A drone's camera tilts by 90° in a slot in the nose, driven by a small servo inside its own housing. This part is the rear half of that housing. Origin on the tilt axis; z forward along the line of sight, x up, y to the right, in mm.
- Front half: meets it at z = 0, outline 21 high by 20.8 wide, with screw pilots at x = ±7 for 1.4 × 4 screws.
- Slot: 22 wide; its rear wall is 17.2 behind the axis.
- Bearing seats in both cheeks, 5.4 across, out to y = ±12.8. A foam washer on the right presses the head to the left.
- Servo: x ±4.1, y -9 to 5.5, z -12.4 to 4, with a 3 mm shaft leaving on the left along the axis. Peak 20 mNm. Leads leave on the right. It weighs 2 g and is glued to this part.
- Head mass 7 g, parcel shock 50 g.
- 100,000 a year.

The head has to turn close to a wall, so its back is a cylinder about the tilt axis, 15.2 mm in radius. It stays 2 mm clear at every angle. It is moulded in ABS with 1.1 mm walls and parts at the seam.

The seam runs through the tilt axis, so each half carries half of both trunnions and no side cores are needed. They are 5.2 mm across, 0.1 mm clear all round, with a 3.3 mm bore for the servo's shaft on one side and the leads on the other. The left one has a shoulder that meets the cheek under the washer's push.

The screws sink into two wells that leave a 1 mm floor under their heads. The blocks round these wells also hold the servo, with 0.25 mm above and below it at the seam and less further in. At 20 mNm they see less than 2 N. One rib backs the servo at z = -12.4 and another stops it sideways. Nothing here stops it toward the front: the glue does that, against 1 N at 50 g, and takes up the play.

The model, in CadQuery:

```python
"""Camera back."""

import math
import cadquery as cq

WALL = 1.1
CORNER_R = 0.5                  # inside corners of the shells, at walls, ribs and bosses
SLOT_HALF = 11
HEAD = (21, 20.8)               # high, wide
HEAD_BACK_R = 15.2
TRUNNION_D, TRUNNION_BORE, TRUNNION_END = 5.2, 3.3, 12.5
HEAD_SCREW_X = 7
SERVO = ((-4.1, 4.1), (-9, 5.5), (-12.4, 4))       # 2 g servo
CLEAR_D = 1.6
HEAD_ROOM_D = 3.1


def pad(x, y, size, z0, z1, draft, r=0):
    """A rib, pad or pocket of that size at z0, that tapers toward z1."""
    inset = abs(z1 - z0) * math.tan(math.radians(draft))
    start = cq.Sketch().rect(*size)
    end = cq.Sketch().rect(size[0] - 2 * inset, size[1] - 2 * inset)
    if r:
        start = start.vertices().fillet(r).reset()
        end = end.vertices().fillet(r - inset).reset()
    return (
        cq.Workplane("XY")
        .placeSketch(start, end.moved(cq.Location(cq.Vector(0, 0, z1 - z0))))
        .loft(ruled=True)
        .translate((x, y, z0))
    )


def turned(points):
    """The outline (r, y), revolved about y."""
    return cq.Workplane("XY").polyline(points).close().revolve(360, (0, 0, 0), (0, 1, 0))


def half_trunnions():
    """Half of each hollow trunnion behind the seam. The left has a shoulder, against which the damper on the right presses the head."""
    r, root, shoulder = TRUNNION_D / 2, HEAD[1] / 2 - 0.5, SLOT_HALF + 0.05
    end = [(r, TRUNNION_END - 0.3), (r - 0.3, TRUNNION_END), (0, TRUNNION_END)]
    left = turned([(x, -y) for x, y in [(0, root), (r + 1, root), (r + 1, shoulder), (r, shoulder), *end]])
    right = turned([(0, root), (r, root), *end])
    behind = cq.Workplane("XY").box(40, 40, 9, centered=(True, True, False)).translate((0, 0, -9))
    return [trunnion.intersect(behind) for trunnion in (left, right)]


def head_back(wall=0.0):
    """The box behind the seam; its back is round about the pivot."""
    barrel = cq.Workplane("XZ", origin=(0, 15, 0)).circle(HEAD_BACK_R - wall).extrude(30)
    return pad(0, 0, [v - 2 * wall for v in HEAD], 0, -HEAD_BACK_R - 1, 1.5, 2 - wall).intersect(barrel)


def head_screw_well(x):
    r, length = HEAD_ROOM_D / 2 - 0.1, HEAD_BACK_R
    return cq.Workplane(obj=cq.Solid.makeCone(
        r, r + length * math.tan(math.radians(0.5)), length, cq.Vector(x, 0, -1), cq.Vector(0, 0, -1)
    ))


# Two screw wells and two ribs hold the servo between them
width = 2 * (HEAD_SCREW_X - SERVO[0][1] - 0.25)
inside = [pad(way * (HEAD_SCREW_X + 2), 0, (width + 4, width), 0, -HEAD_BACK_R, -0.5, 1.5) for way in (-1, 1)]
inside += [pad(0, SERVO[1][1] + 0.8, (6, 1), -8, -HEAD_BACK_R, -0.5), pad(0, -5, (6, 1), SERVO[2][0], -HEAD_BACK_R, -0.5)]

hollow = head_back(WALL)
for piece in inside:
    hollow = hollow.cut(piece)

# Walls, ribs and bosses meet the round back, and the bosses the side walls, in a radius
floor_edges = hollow.faces("%CYLINDER").edges().vals()
boss_edges = hollow.edges().filter(lambda e: abs(e.Center().x) > 9 and abs(e.Center().y) < 3).vals()
hollow = hollow.newObject(floor_edges + boss_edges).fillet(CORNER_R)

rear = head_back()
for trunnion in half_trunnions():
    rear = rear.union(trunnion)
rear = rear.cut(hollow)
rear = rear.cut(cq.Workplane("XZ", origin=(0, 15, 0)).circle(TRUNNION_BORE / 2).extrude(30))
for x in (-HEAD_SCREW_X, HEAD_SCREW_X):
    rear = rear.cut(head_screw_well(x))
    rear = rear.cut(cq.Workplane("XY", origin=(x, 0, -2)).circle(CLEAR_D / 2).extrude(3))

result = rear
```
